- This tube is the body of a hydraulic cylinder that balances the weight of a robot's arm. The cylinder only pulls.
- Rear end, the datum: it butts on a steel eye with a locating spigot of 54.96 mm, 3 mm high, and is welded there oil-tight. The eye is 70 mm wide.
- Front end: it butts on a shoulder in a steel head block, 322 mm from the datum, and is welded to the block too, round its outside at the block's rear face, 260 mm from the datum. The block will be bored to fit the tube.
- Piston: nominal 55 mm, with a rubber U-cup whose free lip is 56.2 mm across. It goes in from the front, and sweeps from 5 to 290 mm.
- Beside the tube lie two gas bottles, their walls 37.5 mm from its axis. They mustn't touch.
- Pressure: 260 bar at most, rising and falling with every move; pull 35 kN.
- 100 a year.

The bore is given at 55 mm, so the question is the wall. The bottles allow less than 75 mm outside. I take 66 mm, which leaves 4.5 mm of air on each side and a wall of 5.5.

At 260 bar the hoop stress is 26 x 27.5 / 5.5 = 130 N/mm² on average through the wall. The wall is thick for that formula, and at the bore the stress is 26 x (33² + 27.5²) / (33² - 27.5²) = 144 N/mm². The pull adds 35 kN over 1,045 mm², or 34 N/mm² along the tube. S355 takes both with room for the changing load, and welds without trouble.

A plain fillet is too weak for the rear weld. The eye stands out only 2 mm beside the tube at each side, so a fillet there has a throat of 1.4 mm, and the pull puts 35,000 / (3.14 x 66 x 1.4) = 120 N/mm² in it, too much for a load that changes with every move. So the rear outer edge has a weld bevel of 4 mm at 45°, which leaves 1 mm of flat to butt on the eye. Filled, it has a throat of 4 mm, and the stress is 35,000 / (3.14 x 62 x 4) = 45 N/mm². The gas keeps the oil above 150 bar at work, so at most 45 x 110 / 260 = 19 N/mm² of this comes and goes, and handbooks give such a weld 36 for two million changes.

Drawn tube is close to size already. It is bought with a little stock inside and out, cut, faced to 322 mm, and turned outside, where drawn tube can be 0.3 mm off. The outside is 0.04 under 66, to slide into the block. The bore is honed for the seal from the front, after both welds: the front one shrinks the tube where the seal runs. Its rear 4 mm are bored to 55 mm before the welding, so that the eye's spigot goes in.

The seal's lip is wider than the bore and would catch on a square edge. So the front mouth opens to 57 mm and tapers to 55 over 4 mm. The piston stops 32 mm short of the front end, and its seal never returns to the taper.

The part in build123d (millimetres):

```python
"""Cylinder barrel. It lies along Z: its rear end, the datum, is at z = 72, and its front end at z = 394."""

import math
from typing import NamedTuple
from build123d import *

class Seat(NamedTuple):
    """A round milled recess or face, cut from the side `way`, from `top` down to `floor`."""
    name: str
    way: str
    floor: float
    top: float
    d: float
    at: tuple = (0, 0)
    island: float = 0  # a spigot that stays standing
    fit: bool = False  # the wall is finished to H7 (a spigot to h7), and has a lead-in at `top`


class Flat(NamedTuple):
    """A milled face or pocket with round corners."""
    name: str
    way: str
    floor: float
    top: float
    size: tuple
    at: tuple = (0, 0)
    r: float = 11
    turn: float = 0


def circle(d, angles, at=(0, 0)):
    """Spots on a circle."""
    return [(at[0] + d / 2 * math.cos(math.radians(a)), at[1] + d / 2 * math.sin(math.radians(a))) for a in angles]


def grid(u, v, at=(0, 0)):
    return [(at[0] + a * u, at[1] + b * v) for a, b in ((1, 1), (-1, 1), (-1, -1), (1, -1))]


PITCH = {3: 0.5, 4: 0.7, 5: 0.8, 6: 1, 8: 1.25, 10: 1.5, 12: 1.75, 16: 2}
POINT = 118  # of a twist drill
LEAD, SEAT_LEAD = 0.5, 0.8  # lead-in chamfers on turned pieces and milled seats
SLIP = 0.04
BARREL_D = 66
BARREL_BORE = 55
BARREL = (72, 394)
BARREL_MOUTH = (57, 4)
WELD_BEVEL = 4  # at 45 degrees, on the rear outer edge: the eye is too narrow for a fillet
AXES = {"X": ((1, 0, 0), (0, 1, 0), (0, 0, 1)), "Y": ((0, 1, 0), (1, 0, 0), (0, 0, 1)), "Z": ((0, 0, 1), (1, 0, 0), (0, 1, 0))}
CUT = Mode.SUBTRACT


def sign(way):
    return -1 if way[0] == "-" else 1


def point(way, level, spot=(0, 0)):
    """The point at `level` along an axis. Spots are (y, z) on X, (x, z) on Y and (x, y) on Z."""
    n, u, v = map(Vector, AXES[way[-1]])
    return n * level + u * spot[0] + v * spot[1]


def cornered(points):
    """A closed outline as (start, middle of the arc or None, end). A corner's third number is its radius, or its chamfer if negative."""
    turns = []
    for k, (u, v, *size) in enumerate(points):
        here, size = Vector(u, v), size[0] if size else 0
        back, on = ((Vector(*points[i % len(points)][:2]) - here).normalized() for i in (k - 1, k + 1))
        half = math.radians(back.get_angle(on)) / 2
        run = size / math.tan(half) if size > 0 else -size
        middle = here + (back + on).normalized() * (size / math.sin(half) - size) if size > 0 else None
        turns.append((here + back * run, middle, here + on * run))
    return joined(turns)


def joined(turns):
    path = [step for turn, after in zip(turns, turns[1:] + turns[:1]) for step in (turn, (turn[2], None, after[0]))]
    return [step for step in path if (step[0] - step[2]).length > 1e-6]


def wire(path, to):
    return Wire([Edge.make_line(to(a), to(b)) if m is None else Edge.make_three_point_arc(to(a), to(m), to(b)) for a, m, b in path])


def sketch(path, way="Z", level=0.0):
    return Face(wire(path, lambda p: point(way, level, (p.X, p.Y))))


def spun(points, way="Z", at=(0, 0)):
    """The solid of a (radius, level) profile."""
    face = Face(wire(cornered(points), lambda p: point(way, p.Y, (at[0] - p.X * 0.6, at[1] - p.X * 0.8))))
    return Solid.revolve(face, 360, Axis(point(way, 0, at), AXES[way[-1]][0]))


def spin(points, way="Z", at=(0, 0), mode=Mode.ADD):
    add(spun(points, way, at), mode=mode, clean=False)


def pitch_of(holes):
    return holes.pitch or PITCH[holes.d]


def drilled(holes):
    """Diameter and full depth of the drill that goes first."""
    if holes.kind == "tap":
        return round(round((holes.d - pitch_of(holes)) * 20) / 20, 2), holes.depth + 2 * pitch_of(holes)
    return (holes.d - 0.3, holes.depth + 0.5) if holes.kind == "ream" else (holes.d, holes.depth)


def flat_outline(cut, by=0.0):
    """The outline of a Flat, moved inward."""
    w, h = (size / 2 - by for size in cut.size)
    return cornered([(*circle(2 * math.hypot(w, h), [math.degrees(math.atan2(v, u)) + cut.turn], cut.at)[0], max(cut.r - by, 0)) for u, v in grid(w, h)])


def cutter(cut):
    """What one machined feature takes away."""
    s = sign(cut.way)
    if isinstance(cut, Flat):
        return [Solid.extrude(sketch(flat_outline(cut), cut.way, cut.floor), point(cut.way, cut.top - cut.floor))]
    if isinstance(cut, Seat):
        r, inner, below = cut.d / 2, cut.island / 2, cut.top - s * SEAT_LEAD
        wall = [(r, below), (r + SEAT_LEAD, cut.top)] if cut.fit and not inner else [(r, cut.top)]
        spigot = [(inner - SEAT_LEAD, cut.top), (inner, below)] if cut.fit and inner else [(inner, cut.top)]
        return [spun([(inner, cut.floor), (r, cut.floor), *wall, *spigot], cut.way, cut.at)]
    d, deep = drilled(cut)
    tip = 0 if cut.kind == "flat" else d / 2 / math.tan(math.radians(POINT / 2))
    profile = [(0, 0), (cut.d / 2, 0), (cut.d / 2, cut.depth), *([(d / 2, cut.depth), (d / 2, deep)] if d < cut.d else []), (0, deep + tip)]
    return [spun([(r, cut.top - s * z) for r, z in profile], cut.way, spot) for spot in cut.spots]


def machine(cuts):
    for cut in cuts:
        add(cutter(cut), mode=CUT, clean=False)


BARREL_PROFILE = [(BARREL_BORE / 2, BARREL[0], -LEAD), *[((BARREL_D - SLIP) / 2, end, -edge) for end, edge in zip(BARREL, (WELD_BEVEL, LEAD))], (BARREL_MOUTH[0] / 2, BARREL[1]), (BARREL_BORE / 2, BARREL[1] - BARREL_MOUTH[1])]
profile = BARREL_PROFILE
cuts = ()
way = "Z"

with BuildPart() as piece:
    spin(profile, way)
    machine(cuts)

result = piece.part
```
